In a servo motor fed by a 230 V drive, each coil side must be insulated from its iron slot and from the next phase's coil beside it, on both sides of twelve teeth, 240,000 times a year. Measured out from the shaft's axis and across from the tooth's middle, the slot wall runs along a flat yoke at 20.9 mm, down the tooth's flank 1.7 mm across to 14.2 mm, and along the shoe's back to 13.6 mm out and 3.0 mm across; the neighbour's half begins at a plane 15° from the tooth's middle. The stack is 75 mm long, the coil is wound in place with 0.5 mm wire through the open side, and the winding is potted and runs near 130 °C.

Every tenth of a millimetre here is taken from the copper, so the insulation is film, not a moulding: 0.2 mm PPSU, good for 180 °C. A steel-rule die cuts the blank from the roll, and hot creases set it to the slot's corners.

One strip covers yoke, flank and shoe. Two flaps stand open while the coil is wound, then fold over it along the 15° plane. The long flap comes from the yoke and lies over the short one from the shoe. They overlap from 13.8 to 15.5 mm out, so 1.7 mm of double film closes the joint toward the next phase.

The strip is 78 mm long and stands 1.5 mm out of the stack at each end, which lengthens the path from wire to iron. The creases are rounded to 0.4 mm outside, to lie in the slot's corners.

CAD program (FreeCAD, mm):

```python
"""Slot liner."""

import math
import FreeCAD as App
import Part
from FreeCAD import Vector

TEETH = 12
STACK = 75
TOOTH_W = 3.4
YOKE_AT_R = 20.9
SHOE_ROOT_R = 14.2
SHOE_TIP = (13.6, 3)
SLOT_R = 0.4
LINER_T, LINER_OVER, LINER_PLAY, LINER_LAP = 0.2, 1.5, 0.02, (13.8, 15.5)  # its two flaps overlap between these places along the tooth


def lean(height, draft):
    return height * math.tan(math.radians(draft))


def outline(corners):
    """A face through corners (x, y, radius), where a corner with a radius is rounded."""
    points = [Vector(x, y, 0) for x, y, radius in corners]
    starts, ends, arcs = [], [], []
    for k, point in enumerate(points):
        radius = corners[k][2]
        if radius == 0:
            starts.append(point)
            ends.append(point)
            arcs.append(None)
            continue
        back = (points[k - 1] - point).normalize()
        ahead = (points[(k + 1) % len(points)] - point).normalize()
        half = back.getAngle(ahead) / 2
        start = point + back * (radius / math.tan(half))
        end = point + ahead * (radius / math.tan(half))
        middle = point + (back + ahead).normalize() * (radius / math.sin(half) - radius)
        starts.append(start)
        ends.append(end)
        arcs.append(Part.Arc(start, middle, end).toShape())

    edges = []
    for k, arc in enumerate(arcs):
        edges.append(Part.LineSegment(ends[k - 1], starts[k]).toShape())
        if arc:
            edges.append(arc)
    return Part.Face(Part.Wire(edges))


def slot_middle(out, layers):
    """A point on the slot's middle plane, so far out along the tooth, under so many layers of liner."""
    inset = LINER_PLAY + layers * (LINER_T + LINER_PLAY)
    return out, lean(out, 180 / TEETH) - inset / math.cos(math.pi / TEETH)


def slot_wall(layers):
    """Yoke, flank, and the back of the shoe, run on to so many layers of liner short of the slot's middle."""
    rise = (SHOE_TIP[1] - TOOTH_W / 2) / (SHOE_ROOT_R - SHOE_TIP[0])
    out = (TOOTH_W / 2 + rise * SHOE_ROOT_R - slot_middle(0, layers)[1]) / (rise + lean(1, 180 / TEETH))
    return [(YOKE_AT_R, TOOTH_W / 2), (SHOE_ROOT_R, TOOTH_W / 2), slot_middle(out, layers)]


def liner_path():
    """The liner's outer face. It lines the slot, and after winding its two flaps are folded over the coil, the long one over the short."""
    return [slot_middle(LINER_LAP[0], 0), slot_middle(YOKE_AT_R, 0), *slot_wall(1), slot_middle(LINER_LAP[1], 1)]


outer = [Vector(x, y, 0) for x, y in liner_path()]
normals = [(b - a).normalize().cross(Vector(0, 0, 1)) for a, b in zip(outer, outer[1:])]
inner = [corner + (a + b) * (LINER_T / (1 + a.dot(b))) for corner, a, b in zip(outer, normals[:1] + normals, normals + normals[-1:])]
faces = [[(corner.x, corner.y, radius if 0 < k < len(outer) - 1 else 0) for k, corner in enumerate(face)] for face, radius in ((outer, SLOT_R), (inner[::-1], SLOT_R - LINER_T))]

height = STACK / 2 + LINER_OVER
liner = outline(faces[0] + faces[1]).extrude(Vector(0, 0, 2 * height))
liner.translate(Vector(0, 0, -height))

result = liner
Part.show(result)
```
